The upper shell closes a floor robot and carries its top. Datum: floor under the body's centre; x right, y forward, z up.

- Chassis: radius 148 behind, 141 in front, where its wall ends at z 46. Round its rear foot a flange of radius 149.4 reaches up to z 16.6. Seven hollow towers end at z 50, at (±139.5, -13), (125.5, -63), (±93.5, -107.8), (±31, 93).
- Dust bin, 145 x 45 (153 wide at its lid), from z 30.2 to 75.3, centred at (0, -34): lifts out upward. Air enters its front and leaves its back. Spilt dust must not reach the drives.
- Two covers, radius 131.5, z 76.2 to 82, flush with the top. The rear one lifts by hand, against magnets 10 x 1.5 at (±95, -68); over 36 mm its rear edge is cut away up to z 79.8, for the fingers. The front one snaps in with five hooks, 8 wide.
- Scanner, 50 across, at (0, 36); buttons, 14 across, at (±14, 112); loudspeaker, 28 across, under (58.5, -91). Screws of 2.2 mm hold the scanner, three on radius 29, and its guard, four at (±23, 3) and (±39, 46).
- Bumper lip: slides 3 mm at radius 138.4, underside at z 79.
- Rear panel: 92 wide, up to z 68.
- Air ducts: the inlet duct meets the bin's front at x -38 to 16, up to z 65; under it stands the suction channel of the floating roller housing, its back at y -10. The fan duct meets the bin's back at x ±33.5, y -57.6, up to z 72.
- Roller housing: its lift ends against the underside of the bin's well, at z 28.
- Wheel pods: up to z 73.2, their front corners out to radius 142 near y 64. A docking receiver looks out ahead, through x ±22, z 58 to 70.5.
- Carried by hand, 3.3 kg; 60,000 a year.

The shell has to join many neighbours and survive being carried and knocked, so I mould it in PC-ABS with a 2.8 mm wall. The bin's well is part of the same piece, with 2.2 mm walls and a floor that catches spilt dust. The two air openings run down past the floor's edge, so the bare floor would leave a slot of 2.5 mm along the fan duct and one of 3.4 mm along the suction channel, and dust would slip by to the drives. I close them with two strips of soft foam, 2 mm thick and 10 mm wide, 76 mm long at the fan duct and 64 mm at the channel, glued under the floor and reaching 5 mm past its edge to press on each. They run 2 mm past both ends of the openings, and so lie under the gaps at the ducts' sides too. The channel's slot varies from 2.9 to 4.2 mm as the roller housing floats, so the strip touches it at every height, and must be soft so as not to hold the housing up. The housing's stops meet the bare floor at x -62.5 and 52, beyond the strip's ends. When the shell is lowered over the ducts, a slip of film held against the inlet duct's gasket guides the strip past it, and is then drawn up out of the well.

The top is sunk to z 76.2 with 1.2 mm of gap round the covers, and a scoop 40 mm wide behind the rear cover lets two fingers under it. In front, a ledge at z 78.4 and a step at radius 135 leave the bumper's lip its 3 mm.

The openings for air, wheels and chassis rim lean by 3°, so the mould halves shut on each other there without slides. Only the rear panel's opening, whose seams stand upright, needs one.

Seven posts hang down to the towers at z 50 and take 2.9 mm screws from below, so none shows on top. At the bottom edge half the wall, 1.4 mm, laps over the chassis and hides the seam.

The model, in CadQuery, without the foam strips:

```python
"""Upper shell."""

import math
import cadquery as cq

WALL = 2.8
INNER = 2.2
DRAFT, FINE, SHUT = 1, 0.6, 3  # usual draft; draft of ribs and of walls drawn from both sides; lean of edges at which the mould shuts on itself
COVE = 0.9
SMALL, LONG = 2.2, 2.9  # thread-forming screws, which lock themselves
PILOT = {SMALL: 1.7, LONG: 2.3}
REAR_R = 151
FRONT_R = 141
RIM_Z = 14
LIP_Z = 16.8  # the shell's lip laps over the chassis's flange
DECK_Z = 82
LEDGE_R, LEDGE_Z = 135, 78.4  # step that the bumper's lip rides on
FRONT_WALL_Z = 46
WAIST = (141, 1)  # where the rear wall runs in behind the bumper's ends
WAIST_R = 11
RIM_SCREWS = [(-139.5, -13), (139.5, -13), (125.5, -63)]
SHELL_SCREWS = RIM_SCREWS + [(-93.5, -107.8), (93.5, -107.8), (-31, 93), (31, 93)]
TOWER_Z = 50
EYE = (-22, 22, 58, 70.5)  # window of the docking receiver
RISER = (-36, 14, -8.5, 7.5)
RISER_Z = 34.2
THROAT_Z = (RISER_Z + 1.8, 49)
INLET_Z = (THROAT_Z[1] + INNER, 63)
BIN_WELL, BIN_Z = (-77, 77, -58, -11.2), (30.2, 72.2)
DUCT_X = 33.5
SPEAKER_AT = (58.5, -91)
PANEL_X = 46
PANEL_TOP = 68
SCANNER_Y = 36
SCANNER_SCREW_R = 29
TURRET_SCREWS = [(-23, 3), (23, 3), (-39, 46), (39, 46)]
TOP_HOOK_W, TOP_HOOK_X, TOP_HOOK_ANGLES = 8, 60, (35, 90, 145)
LID_R = 131.5
LID_Z = 76.2
LID_SEAM = (-5.4, -4.6)
SPEAKER_D = 28
SCOOP_X, SCOOP_Y, SCOOP_Z = 20, -121, 71.6  # takes two fingers under the lid
MAGNET_D, MAGNET_T, MAGNETS = 10, 1.5, [(-95, -68), (95, -68)]
BUTTONS, BUTTON_D = [(-14, 112), (14, 112)], 14


def polar(r, degrees, about=(0, 0)):
    return about[0] + r * math.cos(math.radians(degrees)), about[1] + r * math.sin(math.radians(degrees))


def taper(height, draft=DRAFT):
    return height * math.tan(math.radians(draft))


def discs(d, points, z0, z1, draft=0):
    """Round posts or holes drawn from height z0 to z1, narrowing by the draft."""
    return cq.Workplane(origin=(0, 0, z0)).pushPoints(points).circle(d / 2).extrude(z1 - z0, taper=draft)


def rounded_block(x0, x1, y0, y1, r, z0, z1):
    """A block with rounded corners, narrowing from height z0 to z1."""
    plan = cq.Sketch().rect(x1 - x0, y1 - y0).vertices().fillet(r)
    return (
        cq.Workplane(origin=((x0 + x1) / 2, (y0 + y1) / 2, z0))
        .placeSketch(plan)
        .extrude(z1 - z0, taper=DRAFT)
    )


def flared(x0, x1, y0, y1, top, bottom):
    """A block that widens downward, from its top."""
    grown = 2 * taper(top - bottom, SHUT)
    return (
        cq.Workplane(origin=((x0 + x1) / 2, (y0 + y1) / 2, bottom))
        .rect(x1 - x0 + grown, y1 - y0 + grown)
        .extrude(top - bottom, taper=SHUT)
    )


def body_plan(inset, z):
    """Round rear, drawn in at the waist to the smaller front that the bumper wraps."""
    x, y = WAIST
    r, shift = REAR_R - inset, inset * math.sqrt(2)
    reach = REAR_R - WAIST_R
    angle = 45 - math.degrees(math.acos(((x + y) / math.sqrt(2) - WAIST_R) / reach))
    centre = polar(reach, angle)
    (ax, ay), (bx, by), (cx, cy) = [polar(WAIST_R - inset, a, centre) for a in (45, (45 + angle) / 2, angle)]
    return (
        cq.Workplane(origin=(0, 0, z))
        .moveTo(20 - x + shift, y + 20)
        .lineTo(x - 20 - shift, y + 20)
        .lineTo(ax, ay)
        .threePointArc((bx, by), (cx, cy))
        .threePointArc((0, -r), (-cx, cy))
        .threePointArc((-bx, by), (-ax, ay))
        .close()
    )


SCANNER_SCREWS = [polar(SCANNER_SCREW_R, a, (0, SCANNER_Y)) for a in (30, 150, 270)]
UNDER_Z = LID_Z - WALL


def shell_body(by):
    """All that the upper shell encloses, out to its outer face (by = 0) or a face so far inside it."""
    top, well = DECK_Z - by, min(by, INNER)
    body = body_plan(by, RIM_Z - by).extrude(top - RIM_Z + by, taper=0.75)
    body = body.union(discs(2 * (FRONT_R - by), [(0, 0)], RIM_Z - by, LEDGE_Z - by, FINE))
    body = body.union(discs(2 * (LEDGE_R - by), [(0, 0)], LEDGE_Z - 3, top, DRAFT))

    r = REAR_R - by - taper(top - RIM_Z, 0.75)
    shoulder, brow = (r + 0.3, top - 5.5), (r - 2.6, top)
    profile = (
        cq.Sketch()
        .polygon([(0, 0), (r + 3.5, 0), (r + 3.5, top - 12), shoulder, brow, (0, top), (0, 0)])
        .vertices(cq.selectors.NearestToPointSelector((*shoulder, 0)))
        .fillet(12)
        .reset()
        .vertices(cq.selectors.NearestToPointSelector((*brow, 0)))
        .fillet(4.5 - by)
        .reset()
    )
    body = body.intersect(cq.Workplane("XZ").placeSketch(profile).revolve(360, (0, 0, 0), (0, 1, 0)))

    body = body.cut(discs(2 * (LID_R + 1.2 + by), [(0, 0)], DECK_Z + 1, LID_Z - by, DRAFT))
    x0, x1, y0, y1 = BIN_WELL
    bin_well = (
        rounded_block(x0 - well, x1 + well, y0 - well, y1 + well, 6 + well, LID_Z, BIN_Z[0] - well)
        .faces("<Z")
        .edges()
        .fillet(COVE + well)
    )
    scoop = rounded_block(-SCOOP_X - by, SCOOP_X + by, -170, SCOOP_Y + by, 6 + by, DECK_Z + 1, SCOOP_Z - by)
    return body.cut(bin_well).cut(scoop)


def shell_openings():
    """Each widens downward, from its top; foam strips glued under the well's floor close the slots that the last two leave there."""
    t0, t1 = RISER[:2]
    rim_top = FRONT_WALL_Z + 0.2
    bumper_ends = (
        cq.Workplane()
        .circle(FRONT_R - 0.15 + taper(rim_top, SHUT))
        .extrude(rim_top, taper=SHUT)
        .intersect(flared(120, 150, -8, 5, rim_top, 0).union(flared(-150, -120, -8, 5, rim_top, 0)))
    )
    return [
        # the chassis's rim
        flared(-170, 170, WAIST[1] + 0.8, 170, rim_top, 0).union(bumper_ends),
        # wheel pods, docking receiver
        flared(100, 170, 29.3, 81.7, UNDER_Z - 1, FRONT_WALL_Z),
        flared(-170, -100, 29.3, 81.7, UNDER_Z - 1, FRONT_WALL_Z),
        flared(EYE[0] - 2.7, EYE[1] + 2.7, 120, 170, UNDER_Z - 1, FRONT_WALL_Z),
        # riser, throat and inlet duct
        flared(t0 - 3.1, t1 + 3.1, BIN_WELL[3] - 0.4, BIN_WELL[3] + 3.5, INLET_Z[1] + 3.5, 20),
        # fan duct, and the way in for the bin's gasket
        flared(0.2 - DUCT_X, DUCT_X - 0.2, BIN_WELL[2] - 3.4, BIN_WELL[2] + 0.2, LID_Z + 1, 20),
    ]


def panel_opening():
    return (
        cq.Workplane(origin=(0, -152.5, 5))
        .rect(2 * PANEL_X + 1, 35)
        .extrude(PANEL_TOP + 0.2 - 5, taper=FINE)
    )


def top_hooks(width):
    """Slots along the top cover's edge."""
    edge = cq.Workplane(origin=(0, 0, UNDER_Z)).circle(LID_R + 0.2).circle(LID_R - 2.2).extrude(WALL)
    strips = (
        cq.Workplane(origin=(0, 0, UNDER_Z))
        .polarArray(LID_R, TOP_HOOK_ANGLES[0], TOP_HOOK_ANGLES[-1] - TOP_HOOK_ANGLES[0], len(TOP_HOOK_ANGLES))
        .rect(10, width)
        .extrude(WALL)
    )
    seam = (
        cq.Workplane(origin=(0, 0, UNDER_Z))
        .pushPoints([(-TOP_HOOK_X, LID_SEAM[1] + 1), (TOP_HOOK_X, LID_SEAM[1] + 1)])
        .rect(width, 2.4)
        .extrude(WALL)
    )
    return [edge.intersect(strips), seam]


part = shell_body(0).cut(shell_body(WALL))
part = part.cut(shell_body(WALL / 2).intersect(discs(2 * REAR_R, [(0, 0)], 0, LIP_Z)))
for opening in [*shell_openings(), panel_opening()]:
    part = part.cut(opening)

for places, root in ((SHELL_SCREWS[:5], DECK_Z - 1), (SHELL_SCREWS[5:], LID_Z - 1)):
    part = part.union(discs(6.6, places, root, TOWER_Z, FINE))
    # too deep to go without draft
    part = part.cut(discs(PILOT[LONG] + 0.1, places, TOWER_Z, min(root - 1.8, TOWER_Z + 23), 0.5))

part = part.union(discs(5.2, TURRET_SCREWS + SCANNER_SCREWS, LID_Z - 1, 70.8))
part = part.cut(discs(MAGNET_D + 0.1, MAGNETS, LID_Z - MAGNET_T, LID_Z))
part = part.cut(discs(PILOT[SMALL], TURRET_SCREWS + SCANNER_SCREWS, 70, LID_Z))
for slots in top_hooks(TOP_HOOK_W + 0.4):
    part = part.cut(slots)
part = part.cut(discs(51, [(0, SCANNER_Y)], 70, LID_Z))
part = part.cut(discs(BUTTON_D + 0.4, BUTTONS, 70, LID_Z))
part = part.cut(discs(SPEAKER_D - 4, [SPEAKER_AT], 70, LID_Z))

result = part
```
